Swivelling fork for the front caster of a floor robot. It must also get the nose over door bars 15 mm high.

- Datum: the swivel axis at floor level; the robot drives toward −y.
- Above: a round pocket in the robot's underside, 45 mm across at its mouth, at height 12.2, and 44.6 at its roof, at height 31. The fork bears on this roof and turns full circle. From y = −2.5 forward the underside slopes up, to height 22.5 at the pocket's front edge, so a bar reaches the fork first.
- A 4 mm steel stem, fixed in the fork, turns in a hole in the roof.
- Roller: 22 mm across, 14.4 wide, on a 3 mm pin 20 mm long. When trailing, the pin is at y = 6, height 11.
- Load: 4.8 N upward. Bars are met at 0.3 m/s.
- Hair and grit get in; nobody will oil it.
- Yearly: 60,000.

A 15 mm bar meets the 22 mm roller above its pin, so the roller alone would just stop. The fork has to do the lifting.

Its two cheeks are skids. They slope at 49 degrees from height 21.5 down to 4.5. The bar slides down the slope and raises the nose by 10.5 mm, and the roller climbs the remaining 4.5. With friction of 0.3 the push needed is 4.8 x tan(49 + 17) = about 11 N.

Acetal slides well and runs dry on the pocket's roof, where a hub of 9 mm bears.

The cheeks are about 2.5 mm thick and hang from a shallow cup 42 mm across, which leaves at least 1.3 mm of room in the pocket. They stand 15.5 mm apart at the pin, so the roller has 1 mm of end play for hair and grit. The stem's hole is 0.08 mm tight over 6.9 mm, and the pin's holes are 0.02 mm tight.

The part in FreeCAD (millimetres):

```python
"""Caster fork."""

import math
import FreeCAD as App
import Part
from FreeCAD import Vector

DRAFT = 0.6  # deg, on ribs, bosses and hidden walls
THIN = 1.8
COVE = 1.1
PLAY = 0.2
TIGHT = 0.08
SNUG = 0.02
SIDES = (1, -1)  # left, right
CASTER_TRAIL = 6
CASTER_D = 22
CASTER_W = 15
FORK_D = 42
FORK_Z0 = 21.5
FORK_Z1 = 28.5
POCKET_D = 45
POCKET_Z = 31
SKID_Y, SKID_Z, SKID_SLOPE = -18, 4.5, 49  # the fork's cheeks are skids, which lift the nose over a threshold until the roller takes it
STEM_D = 4
STEM_Z = 24
CASTER_PIN_D = 3

ALONG_X = App.Placement(Vector(0, 0, 0), App.Rotation(Vector(1, 1, 1), 120))
UPRIGHT = App.Placement(Vector(0, 0, 0), App.Rotation(Vector(1, 0, 0), 90))


def tan(a):
    return math.tan(math.radians(a))


def poly(*corners, on):
    """A polygon; a third number rounds that corner."""
    points = [Vector(c[0], c[1], 0) for c in corners]
    path = []
    for i, corner in enumerate(corners):
        at = points[i]
        if len(corner) == 2:
            path.append([at])
            continue
        radius = corner[2]
        u = (points[i - 1] - at).normalize()
        v = (points[(i + 1) % len(points)] - at).normalize()
        half = u.getAngle(v) / 2
        reach = radius / math.tan(half)
        middle = at + (u + v).normalize() * (radius / math.sin(half) - radius)
        path.append([at + u * reach, middle, at + v * reach])
    edges = []
    for before, here in zip(path[-1:] + path[:-1], path):
        edges.append(Part.LineSegment(before[-1], here[0]).toShape())
        if len(here) == 3:
            edges.append(Part.Arc(*here).toShape())
    return Part.Face(Part.Wire(edges)).transformed(on.toMatrix())


def revolved(*profile):
    """A body of revolution about z from corners (r, z)."""
    return poly(*profile, on=UPRIGHT).revolve(Vector(0, 0, 0), Vector(0, 0, 1), 360)


def fork_holes():
    return [
        Part.makeCylinder((CASTER_PIN_D - SNUG) / 2, FORK_D - CASTER_W / 2, Vector(s * CASTER_W / 2, CASTER_TRAIL, CASTER_D / 2), Vector(s, 0, 0))
        for s in SIDES
    ]


r, x, under = FORK_D / 2, CASTER_W / 2 + PLAY, FORK_Z1 - 2
toe = SKID_Y + (FORK_Z0 - SKID_Z) / tan(SKID_SLOPE)
lean = FORK_Z1 * tan(DRAFT)

side = poly(
    (SKID_Y - 0.2, FORK_Z1 - 1),
    (SKID_Y, FORK_Z0),
    (toe, SKID_Z, 2),
    (CASTER_TRAIL + 4, SKID_Z, 2),
    (CASTER_TRAIL + 9, FORK_Z0),
    (CASTER_TRAIL + 9.2, FORK_Z1 - 1),
    on=ALONG_X,
)
cheeks = []
for s in SIDES:
    section = poly(
        (s * (x - 0.15), FORK_Z1),
        (s * (x + 2.7), FORK_Z1),
        (s * (x + 2.7 - lean), 0),
        (s * (x - 0.15 + lean), 0),
        on=UPRIGHT,
    )
    slab = section.translated(Vector(0, -r, 0)).extrude(Vector(0, 2 * r, 0))
    cheeks.append(side.extrude(Vector(s * r, 0, 0)).common(slab))

part = Part.makeCylinder((POCKET_D + 2) / 2, 0.5, Vector(0, 0, under)).multiFuse(cheeks).removeSplitter()
roots = [e for e in part.Edges if isinstance(e.Curve, Part.Line) and abs(e.CenterOfMass.z - under) < 0.01]
part = part.makeFillet(COVE, roots)

# the skids end in the cup's wall
part = part.common(revolved((0, 0), (r, 0), (r - 0.1, FORK_Z0), (r - THIN, FORK_Z1 - 1.6), (0, FORK_Z1 - 1.6)))
cup = revolved(
    (r - THIN, FORK_Z0),
    (r, FORK_Z0),
    (r - 0.3, FORK_Z1, 3),
    (4.6, FORK_Z1, COVE),
    (4.5, POCKET_Z - 0.1),
    (0, POCKET_Z - 0.1),
    (0, STEM_Z),
    (4.4, STEM_Z),
    (4.5, under, COVE),
    (r - 2.1, under, 1),
)
part = part.fuse(cup).removeSplitter()

for hole in fork_holes():
    part = part.cut(hole)
part = part.cut(Part.makeCylinder((STEM_D - TIGHT) / 2, POCKET_Z - STEM_Z, Vector(0, 0, STEM_Z)))

result = part.removeSplitter()
Part.show(result)
```
